A chromed 30 mm mast slides up and down to set the height of a screed blade, and this part guides it. It is gripped in a 52 mm clamp bore, 100 mm high, whose bottom face is the datum; nothing may extend below that. Above, a clamp travelling with the mast comes down to 366 mm. The mast runs in two PTFE-lined bushes, 34 mm outside and 40 mm long, with a 30 × 42 × 7 wiper outside each. A snag pulls the mast sideways with 2.2 kN, as low as 472 mm below the datum. Wet concrete falls on it all day. Volume is 400 a year.

Sideways pull with a long lever asks for bushes set far apart. I make the sleeve 310 mm long, which leaves room under the travelling clamp for a cover, and places the bush centres 252 mm apart. The lower bush then carries 2,200 × (501 + 252)/252 = 6.6 kN in a snag. Over 30 × 40 mm that is 5.5 MPa, light for a PTFE-lined bush.

It is turned from thick-walled S355 tube, 52 mm outside and 32 mm inside, so the mast has about 1 mm of clearance between the bushes. Each end has a 34 mm seat for the bush and a 42 mm seat, 7 mm deep, for the wiper, which sits flush. Even there, 5 mm of wall remains. Both ends are alike. The outside is powder coated, with the fitted surfaces masked.

The model, in CadQuery:

```python
"""Guide sleeve."""

import cadquery as cq

LEAD_IN = 0.5
GUIDE_D, GUIDE_WALL, GUIDE_L, WIPER_D, WIPER_W = 52, 10, 310, 42, 7  # wiper 30 x 42 x 7
GUIDE_BUSH_D = 34
GUIDE_BUSH_L = 40
GUIDE_BUSH_AT = 9


def turn(profile):
    """Revolves (radius, z) points about z."""
    return cq.Workplane("XZ").polyline(profile).close().revolve(360, (0, 0, 0), (0, 1, 0))


def guide_sleeve_profile():
    bore, seat, wiper, outside, depth = GUIDE_D / 2 - GUIDE_WALL, GUIDE_BUSH_D / 2, WIPER_D / 2, GUIDE_D / 2, GUIDE_BUSH_L + GUIDE_BUSH_AT
    end = [(bore, depth), (seat, depth), (seat, WIPER_W + 1), (seat + LEAD_IN, WIPER_W), (wiper, WIPER_W), (wiper, 1), (wiper + LEAD_IN, 0),
        (outside - LEAD_IN, 0), (outside, LEAD_IN)]
    return end + [(r, GUIDE_L - z) for r, z in reversed(end)]


sleeve = turn(guide_sleeve_profile())

result = sleeve
```
